We need the right-handed screw of a dry vacuum pump, 1,000 a year; with a left-handed partner 100 mm away it must move at least 70 m³/h of air, nitrogen or argon at 3,000 rpm, discharge at 1 bar and reach 0.01 mbar. Measured from its discharge face, which runs 0.2 mm off a fixed plate, the iron housing's 130 mm bore is 221.8 mm long, a fixed bearing support 59.6 mm across reaches 105.3 mm inside the screw, and a 24 mm shaft with an 8 × 7 × 40 mm key and an M10 thread in its end runs from a stop at 108 mm to 165.8 mm. A sealed M36 × 1.5 plug closes the screw's inlet end, and a blow-off valve in the housing keeps the pockets under 2 bar. The drive gives 6 N·m without end and 7.2 at its peak, the screw warms from 20 to 170 °C and the housing only to 40 °C, and the screws must never touch, as they run without oil.

Gas slips back through the gaps, so the screw sweeps well over the target. The free section is 7,720 mm² and a pocket closes on a mean lead of 73 mm: 7,720 × 73 mm³ × 180,000 turns/h = 101 m³/h.

The lead falls to 28 mm at the discharge, so at base pressure the torque is 0.101 MPa × 7,720 × 28 mm³ / 2π = 3.5 N·m. A constant 73 mm would take 9.1, more than the drive gives. The worst steady load comes while pumping down, at 300 to 400 mbar: with the blow-off valve it is 5.1 N·m of gas and 0.5 of friction, 5.6 of the drive's 6. Cold screws leak more, and take up to 6.7 at full speed for the few minutes in which they warm, under the drive's peak of 7.2. Above 4.8 N·m the drive slows below 3,000 rpm, to hold 1.5 kW. Five turns in 220 mm form the seals between pockets. The lead rises and falls twice, so that the single thread balances itself; an 8 mm drilling trims the rest.

A bell, 60 mm wide and 108 mm deep, takes the bearing support and leaves 5 mm of iron under the thread.

The screw is cast in ductile iron, turned, five-axis milled and nickel-plated. Its radius outgrows the bore's by 65 × 11×10⁻⁶ × (170 − 40) = 0.09 mm, against a 0.19 mm tip gap at the discharge. Aluminium would outgrow it by 0.21 mm and touch.

The model, in FreeCAD:

```python
"""Drive rotor. Z runs from the inlet end face, at 0, to the discharge face, at 220."""

from math import acos, cos, degrees, floor, pi, radians, sin, tan
import FreeCAD as App
import Part
from FreeCAD import Vector

CENTRES = 100
HALF = CENTRES / 2
BORE_R = 65


def circle_of(radius, angles):
    return [Vector(radius * cos(radians(a)), radius * sin(radians(a)), 0) for a in angles]


BASE_R, SCREW_L = 35, 220  # the base circle of the involute flank
TIP_GAPS = (0.2, 0.15, 0.19)
ROOT_GAP = 0.22
FLANK_GAP = 0.1
WARM_GROWTH = 0.15  # of both screws toward each other, at the most
INLET_TIP_R, TIP_R, HOT_TIP_R = (BORE_R - gap for gap in TIP_GAPS)
ROOT_R, HOT_ROOT_R = (CENTRES - tip - ROOT_GAP for tip in (INLET_TIP_R, HOT_TIP_R))
LEADS = (28, 28, 62, 98, 91, 68, 55, 37, 47, 66, 48, 28, 28, 28, 28, 28, 28, 28, 28, 28, 28)
FLANK_RADII = (36.5, 37, 38, 40, 43, 47, 52, 58, 64)  # from the root fillet to the tip chamfer
FILLET_ANGLE, CORNER_ANGLE = 12, 20  # of the section, taken up by a root fillet and by a tip chamfer, which clears it
RUN_OUT = 15  # degrees cut off each feather end of the thread
BELL_D, BELL_DEPTH, HUB_L, HUB_D = 60, 108, 60, 24
PLUG_THREAD, PLUG_THREAD_L = 36, 15
BELL_FLOOR = SCREW_L - BELL_DEPTH
HUB_END = BELL_FLOOR - HUB_L
TRIM_ANGLE, TRIM_Z, TRIM_D, TRIM_DEPTH = 270, 108, 8, 9  # a drilling in the middle land takes out the last 0.2 kg mm
SCREW_KEY = (8, 7, 40)
KEY_DEPTHS = {8: (4, 3.3), 6: (3.5, 2.8), 5: (3, 2.3)}  # in shaft and hub, DIN 6885
KEYWAY_R = 0.5
FINE_PITCH = 1.5
LEAD_IN = 1.5  # length of the 30 degree chamfer round the thread's inlet end
LEAD_IN_D = 2 * LEAD_IN * tan(radians(30))


def turn(*profile):
    """Revolves a closed profile of (diameter, z) about Z."""
    points = [Vector(d / 2, 0, z) for d, z in profile]
    section = Part.Face(Part.makePolygon(points + points[:1]))
    return section.revolve(Vector(0, 0, 0), Vector(0, 0, 1), 360)


def drill(place, along, d, depth):
    point = Part.makeCone(d / 2, 0, 0.3 * d, place + along * depth, along)
    return Part.makeCylinder(d / 2, depth, place, along).fuse(point)


def hub_keyway(bore, key, z0, z1, side=1):
    middle = side * (bore / 2 + KEY_DEPTHS[key[0]][1] - key[0])
    slot = Part.makeBox(2 * key[0], key[0], z1 - z0, Vector(middle - key[0], -key[0] / 2, z0))
    return slot.makeFillet(KEYWAY_R, [e for e in slot.Edges if e.BoundBox.ZLength > 1])


def advance(turns):
    """How far the thread has run from the inlet end after so many turns."""
    quarter = min(max(floor(4 * turns), 0), len(LEADS) - 1)
    rest = 4 * turns - quarter
    rise = LEADS[quarter + 1] - LEADS[quarter] if 0 <= 4 * turns < len(LEADS) - 1 else 0
    return sum(a + b for a, b in zip(LEADS[:quarter], LEADS[1:])) / 8 + (LEADS[quarter] + rise * rest / 2) * rest / 4


def involute(base, r):
    return degrees(tan(acos(base / r)) - acos(base / r))


def hook_flank(r):
    """Angle of the epitrochoid that the other screw's tip edge sweeps when both are warm."""
    tip = FLANK_RADII[-1] + WARM_GROWTH
    return -90 - degrees(acos((CENTRES**2 + r**2 - tip**2) / (2 * CENTRES * r)) - acos((CENTRES**2 + tip**2 - r**2) / (2 * CENTRES * tip)))


def involute_flank(r):
    return 90 + involute(BASE_R, r) - involute(BASE_R, HALF)


def groove_section(turns, hand):
    """The groove in a plane through the axis; each flank stands back by half the running gap."""
    way = Vector(cos(2 * pi * hand * turns), sin(2 * pi * hand * turns), 0)
    root, flanks, ends = ROOT_R + (HOT_ROOT_R - ROOT_R) * advance(turns) / SCREW_L, [], []
    for flank, side, run_out in ((hook_flank, -1, 3), (involute_flank, 1, 0.5)):
        foot = flank(FLANK_RADII[0]) - side * run_out
        polar = [(root, foot - side * FILLET_ANGLE), (root, foot), *[(r, flank(r)) for r in FLANK_RADII],
                 (BORE_R + 0.5, flank(FLANK_RADII[-1]) + side * CORNER_ANGLE)]
        points = [way * r + Vector(0, 0, advance(turns - hand * a / 360) - hand * side * FLANK_GAP / 2) for r, a in polar]
        fillet = Part.BezierCurve()
        fillet.setPoles(points[:3])
        curve = Part.BSplineCurve()
        curve.interpolate(Points=points[2:-1], Parameters=list(FLANK_RADII))
        flanks.append([fillet.toShape(), curve.toShape(), Part.makeLine(points[-2], points[-1])])
        ends.append((points[0], points[-1]))
    hook, back = flanks
    (hook_root, hook_tip), (back_root, back_tip) = ends
    return Part.Wire([Part.makeLine(hook_root, back_root), *back, Part.makeLine(hook_tip, back_tip), *hook[::-1]])


def trim_thread_end(z, angle, side):
    """Blunts the thread where a flank runs out into the end face at z."""
    flank = involute_flank if side > 0 else hook_flank
    edge = [circle_of(r, [angle + flank(r) + side * RUN_OUT])[0] for r in FLANK_RADII]
    tip = angle + flank(FLANK_RADII[-1])
    curve = Part.BSplineCurve()
    curve.interpolate(Points=edge)
    rest = Part.makePolygon([edge[-1], *circle_of(BORE_R + 1, [tip + side * RUN_OUT]), *circle_of(BORE_R + 15, [tip, tip - side * 45]),
                             *circle_of(FLANK_RADII[0], [angle + flank(FLANK_RADII[0]) - side * 5]), edge[0]])
    section = Part.Face(Part.Wire([curve.toShape(), *rest.Edges]))
    return section.translated(Vector(0, 0, z - 3)).extrude(Vector(0, 0, 6))


ROTOR_BORE = [(PLUG_THREAD, 0), (PLUG_THREAD, PLUG_THREAD_L), (PLUG_THREAD - FINE_PITCH, PLUG_THREAD_L), (PLUG_THREAD - FINE_PITCH, HUB_END),
              (HUB_D, HUB_END), (HUB_D, BELL_FLOOR), (BELL_D, BELL_FLOOR), (BELL_D, SCREW_L - 1), (BELL_D + 1, SCREW_L)]


def trim_hole(hand):
    """Mouth and direction of the balancing drilling."""
    out = circle_of(1, [-hand * TRIM_ANGLE])[0]
    return out * TIP_R + Vector(0, 0, TRIM_Z), out * -1


hand = 1

mouth, inward = trim_hole(hand)
part = turn((0, 0), (2 * INLET_TIP_R, 0), (2 * TIP_R, BELL_FLOOR), (2 * HOT_TIP_R, SCREW_L), (0, SCREW_L))
for half_turn in range(-1, len(LEADS) // 2 + 1):
    sections = [groove_section((half_turn + k / 12) / 2, hand) for k in range(13)]
    part = part.cut(Part.makeLoft(sections, True, False, False, 8))
part = part.cut(trim_thread_end(0, 0, hand))
part = part.cut(trim_thread_end(SCREW_L, hand * 90 * (len(LEADS) - 1), -hand))
part = part.cut(turn((2 * TIP_R - LEAD_IN_D, 0), (2 * TIP_R + LEAD_IN_D, 0), (2 * TIP_R + LEAD_IN_D, 2 * LEAD_IN)))  # leads into the housing
part = part.cut(turn((0, 0), *ROTOR_BORE, (0, SCREW_L)))
part = part.cut(hub_keyway(HUB_D, SCREW_KEY, HUB_END, BELL_FLOOR, -1))
part = part.cut(drill(mouth, inward, TRIM_D, TRIM_DEPTH))

result = part
Part.show(result)
```
